Each pump has two oil sumps without an oil pump. In each, one part on a shaft must pick up oil and fling it over the bearings and the roof. That's the part to design: 600 a year.

It sits on an M30 × 1.5 thread, between a Ø44 face and a Ø45 lock nut that clamps it. From that face the thread is 12 mm long, and the nut needs 9 of it. The shaft lies level and turns at 2,900 rpm.

Running oil level: 65 mm below the shaft's axis. The nearest wall is 80 mm from the axis, and screw heads that turn with the second shaft come within 77 mm. Dipping much deeper than 10 mm would churn and heat the oil.

A plain flat disc is enough, since the nut clamps it and oil drag is its only load. It is cut on the laser from 2 mm DC01 sheet, with no second operation. Two millimetres fit the 3 mm that the nut leaves on the thread.

The diameter follows from the oil level: a radius of 75 mm dips 10 mm into oil that stands 65 mm below the axis, and clears the screw heads by 2 mm. The rim then runs at π × 0.15 × 48 = 23 m/s, which flings the oil to the roof.

A smooth disc lifts only what clings to it. Twelve Ø8 holes on a Ø134 circle pass through the oil and carry some up with them.

The Ø30.2 bore slips over the thread. To 6g the thread may measure only 29.73 mm, and the laser may cut the bore 0.1 mm wide, so the disc lies within (30.3 − 29.73) / 2 = 0.3 mm of centre. That still leaves 1.7 mm to the screw heads.

The model, in OpenSCAD:

```openscad
// Splash disc.

$fn = 96;

FREE_PLAY = 0.2;  // on a diameter that guides loosely
END_D = 30;
DISC_D = 150;
DISC_T = 2;
DISC_BORE = END_D + FREE_PLAY;
DISC_HOLE_D = 8;
DISC_HOLES = 12;

// Places on a circle, the first on +x.
module bolt_circle(pcd, count) {
    for (k = [0 : count - 1])
        rotate(k * 360 / count)
            translate([pcd / 2, 0])
                children();
}

linear_extrude(height = DISC_T)
    difference() {
        circle(d = DISC_D, $fn = 360);
        circle(d = DISC_BORE);
        bolt_circle(DISC_D - 2 * DISC_HOLE_D, DISC_HOLES)  // these lift the oil
            circle(d = DISC_HOLE_D);
    }
```
